The propeller shaft of a small submarine needs a bearing in the tail, running in fresh water. The shaft is 4 mm stainless steel and turns at up to 5,300 rpm both ways. The propeller hangs on it about 15 mm outside the tail.

Take the seat in the printed tail as x = 0, with x running into the boat. From there an 8.1 mm hole goes through 20 mm of solid plastic into a flooded room. Outside the seat lies a recess 11.5 mm across and 9 mm deep. Thrust is up to 10 N either way. It comes through PTFE washers of 4.3 x 9 x 0.8 mm, one from each side, and they must run on the bearing, not on the plastic. Volume: 25 a year.

Water is the only lubricant, so I choose phosphor bronze. The shaft's surface runs at π × 4 × 5,300/60 = 1.1 m/s under small loads.

The inner washer must not touch the plastic, which is 20 mm deep, so the bush is 22 mm long and stands 2 mm proud inside. That length, more than five shaft diameters, also steadies the overhung propeller. Outside, a flange of 10 x 1.5 mm stops it at the seat and gives the other washer its face. The smaller face is the inner end, where the chamfer leaves 7 mm: 10 N on 24 mm² is 0.4 MPa.

The bore is reamed to 4.05 mm in the same chucking as the outside. The 8 mm body goes into its 8.1 mm hole with glue, and the 0.5 mm chamfer leads it in.

The model, in CadQuery:

```python
"""Tail bush. Its z is the brief's x: the seat is at z = 0, and z runs into the boat."""

import cadquery as cq

SLIP = 0.05
WIDE_LEAD = 0.5
SHAFT_D = 4
BUSH_D = 8
BUSH_FLANGE_D = 10
BUSH_FLANGE = 1.5
TAIL_BUSH_L = 22


def turned(profile):
    """A solid of revolution about z, from its corners (diameter, z)."""
    return (
        cq.Workplane("XZ")
        .polyline([(d / 2, z) for d, z in profile])
        .close()
        .revolve(360, (0, 0), (0, 1))
    )


def bush_profile(length):
    return [(BUSH_FLANGE_D, -BUSH_FLANGE), (BUSH_FLANGE_D, 0), (BUSH_D, 0), (BUSH_D, length - WIDE_LEAD), (BUSH_D - 2 * WIDE_LEAD, length)]


length = TAIL_BUSH_L

result = turned([(SHAFT_D + SLIP, -BUSH_FLANGE), *bush_profile(length), (SHAFT_D + SLIP, length)])
```
